A robot picks cartons from a conveyor that stands on its own levelling feet, and the pick place must not shift against the robot's plinth, even if someone leans sideways on the conveyor's front end with 500 N. The link between the two is wanted, 200 a year. With x from the robot's axis and heights from the floor, the plinth's flat top is at 198 mm, ends at x 850, and has two M8 threads at x 815, 50 mm apart. The conveyor's front cross tube, of steel and 40 mm square, has its near face at x 886 and spans heights from 185 to 225. The conveyor must come off again for transport.

Both sides offer a face at the right height, so a flat plate is enough. It lies on the plinth's top and meets the cross tube's face within the tube's height, where it is welded. Two screws free the conveyor for transport.

The plate is 91 mm long and 80 mm wide, laser cut from 6.35 mm S235 and coated with the conveyor's frame. A sideways push of 500 N acts 71 mm from the screws. Their 50 mm spacing turns that into 500 × 71 / 50 = 710 N each, or 750 N with the push itself, which a clamped M8 holds easily. The holes are 9 mm, which gives a little play for lining the conveyor up before tightening. They lie 20 mm from the free end, whose corners are rounded to 8 mm.

CAD program (CadQuery, mm):

```python
"""Conveyor tie. Welded to the front brace and screwed to the deck: it keeps the pick place where the arm has learnt it.
Its x is counted from the robot's axis; its underside, at z = 0, lies on the plinth's top, 198 above the floor."""

import cadquery as cq

CLEAR = {3: 3.4, 4: 4.5, 5: 5.5, 6: 6.6, 8: 9, 10: 11, 12: 13.5}  # ISO 273 medium
FRAME = dict(brace=(40, 3, 6), legs=(906, 2160))
TIE = dict(x0=795, width=80, thick=6.35, screws=(815, 50))  # from the conveyor to the deck
TIE_SCREWS = [(TIE["screws"][0], side * TIE["screws"][1] / 2) for side in (-1, 1)]

tie = (
    cq.Workplane("XY")
    .box(FRAME["legs"][0] - FRAME["brace"][0] / 2 - TIE["x0"], TIE["width"], TIE["thick"], centered=(False, True, False))
    .translate((TIE["x0"], 0, 0))
    .edges("|Z and <X")
    .fillet(8)
)
tie = tie.cut(cq.Workplane("XY").pushPoints(TIE_SCREWS).circle(CLEAR[8] / 2).extrude(TIE["thick"]))

result = tie
```
